The spray tank of a crop drone is an HDPE moulding with a 3.2 mm wall and plain round openings of 100 mm, one at the top for filling and one at the bottom for draining. Design the threaded neck that is fixed permanently into either opening.

Heights are measured from the neck's rim, which is 26 mm outside the tank's surface. The cap has an M112 x 3 internal thread and its skirt reaches 17.3 mm below the rim. It presses a flat gasket, 97 mm inside and 108.8 mm outside, on the rim. At the filler a basket strainer, 91 mm in diameter, hangs through the neck; its collar is 96 mm across and rests on the rim, inside the gasket.

The liquid presses with 0.1 bar at most, about 74 N on the cap. Crop chemicals are in constant contact. 600 necks a year.

A permanent, tight joint to an HDPE tank is best welded, and that needs the same plastic. The neck is HDPE, spin-welded in place. At 600 a year it is turned, which gives a clean thread without a mould.

A short spigot, 3 mm long, centres it in the opening. At the opening's own 100 mm it would have no play there, and could jam, or rub and melt before the flange seats. The spigot is therefore turned to 99.5 mm, which gives 0.25 mm all round. Above it a 115 mm flange lies on the tank and gives a weld land 7.5 mm wide all round, about 2,500 mm². The 74 N on the cap hardly load it.

The bore is 92 mm, so the strainer passes with 0.5 mm all round and its collar still finds a seat. The M112 x 3 thread ends 18 mm below the rim, just beyond the cap's skirt. The top edge is chamfered to 108 mm to start the cap, which leaves a flat rim 8 mm wide. The strainer's collar takes the inner 2 mm, and the gasket bears on the outer 5.5 mm.

CAD program (build123d, mm):

```python
"""Tank neck. Origin in its rim; it is spin-welded into the tank."""

from build123d import *

NECK_D = 112
NECK_BORE = 92
NECK_H = 26
NECK_OPENING = 100
NECK_SPIGOT_D = NECK_OPENING - 0.5  # play to spin in the tank's opening
NECK_OUTSIDE = [(NECK_SPIGOT_D - 1, -NECK_H - 3), (NECK_SPIGOT_D, -NECK_H - 2.5), (NECK_SPIGOT_D, -NECK_H), (115, -NECK_H), (115, 3 - NECK_H), (NECK_D, 3 - NECK_H), (NECK_D, -2), (NECK_D - 4, 0)]


def half_section(outside, inside=None):
    """Half the section of a round piece about z, from rising lists of (diameter, z)."""
    inside = inside or [(0, outside[0][1]), (0, outside[-1][1])]
    with BuildSketch(Plane.XZ) as section:
        Polygon(*dict.fromkeys((d / 2, z) for d, z in outside + inside[::-1]), align=None)
    return section.sketch


with BuildPart() as neck:
    revolve(half_section(NECK_OUTSIDE), Axis.Z)
    Hole(NECK_BORE / 2)

result = neck.part
```
